Carton fibre must stay out of a wheel hub that contains a motor. Design the cover that closes the hub's open side and turns with it at up to 135 rpm, 600 pieces a year.

Distances are from the fixed arm beside the wheel, outward.
1. The hub's rim face is at 7 mm: bore 132 mm, outside 149 mm, with eight M3 threads 7.5 mm deep on a 140 mm circle.
2. The tyre's bore, 149.1 mm, runs on past the rim to 3 mm.
3. A shaft seal, 80 x 90 x 5 mm, must be pressed into the cover and lie between 3 and 8 mm. Its lip runs on a fixed 80 mm track and must stay concentric.
4. The fixed windings begin at 11 mm.
5. Nothing may stand out toward the arm beyond 3 mm.
6. The cover carries only the seal's drag, and comes off for service.

Only 8 mm lies between the arm's clearance and the windings, and the seal takes five of it. The cover fills 3 to 9 mm and leaves 2 mm to the windings.

Its rim is a 4 mm plate, 148.5 mm across, which goes into the tyre's overhanging bore and lies on the hub's face. It has 0.3 mm of play a side in that bore. At the hub's own 149 mm it would have only 0.05 mm, and paint or a smear of the tyre's adhesive takes that up, so that the cover might not go in, or come off for service. A 131.95 mm pilot, 2 mm long, centres it in the hub, so the seal runs true to its track. The 90 mm seal bore is turned together with the flat face, from the side opposite the pilot. For that the cover is held in soft jaws by its rim, which is turned together with the pilot, so that bore and pilot share one axis. Behind the seal, a lip of 85 mm bore and 1 mm thickness stops it as it is pressed in.

Eight M3 screws are countersunk from the arm's side, because no head may stand out. Each countersink is 1.7 mm deep and leaves 2.3 mm of plate under it.

Turned 6061 holds the seal's fit and matches a light hub. The outside is painted.

CAD program (FreeCAD, mm):

```python
"""Hub cover."""

import math
import FreeCAD as App
import Part
from FreeCAD import Vector

WHEEL_IN = 3
HUB_D = 149
HUB_BORE = 132
COVER_T, COVER_PCD, COVER_SCREWS = 4, 140, 8
SEAL_D, SEAL_W = 90, 5


def circle_of(count, diameter, start=0):
    return [(diameter / 2 * math.cos(a), diameter / 2 * math.sin(a)) for a in (math.radians(start + 360 * k / count) for k in range(count))]


def turned(*corners):
    """The half section of a turned piece: (diameter, z), or (diameter, z, chamfer)."""
    points, outline = [Vector(c[0] / 2, 0, c[1]) for c in corners], []
    for k, (point, corner) in enumerate(zip(points, corners)):
        neighbours = (points[k - 1], points[(k + 1) % len(points)])
        outline += [point + (n - point).normalize() * corner[2] for n in neighbours] if len(corner) > 2 else [point]
    return Part.Face(Part.makePolygon(outline + [outline[0]]))


CLEAR = {3: 3.4, 4: 4.5, 5: 5.5, 6: 6.6, 8: 9}
SINK = {3: 6.72, 4: 8.96, 5: 11.2, 6: 13.44}  # ISO 10642 heads
HUB_RIM = WHEEL_IN + COVER_T
COVER_PLACES = circle_of(COVER_SCREWS, COVER_PCD, 22.5)
COVER_BACK, COVER_BORE = HUB_RIM + 2, SEAL_D - 5

pilot, rim = HUB_BORE - 0.05, HUB_D - 0.5  # the rim leaves room for paint and adhesive in the tyre's bore
cover = turned((SEAL_D, WHEEL_IN, 0.5), (rim, WHEEL_IN, 0.3), (rim, HUB_RIM, 0.3), (pilot, HUB_RIM), (pilot, COVER_BACK, 0.5), (COVER_BORE, COVER_BACK), (COVER_BORE, WHEEL_IN + SEAL_W), (SEAL_D, WHEEL_IN + SEAL_W)).revolve(Vector(0, 0, 0), Vector(0, 0, 1), 360)
for x, y in COVER_PLACES:
    place = Vector(x, y, WHEEL_IN)
    hole = Part.makeCylinder(CLEAR[3] / 2, COVER_BACK - WHEEL_IN, place)
    sink = Part.makeCone(SINK[3] / 2, 0, SINK[3] / 2, place)  # 90 degrees
    cover = cover.cut(hole.fuse(sink))

result = cover
Part.show(result)
```
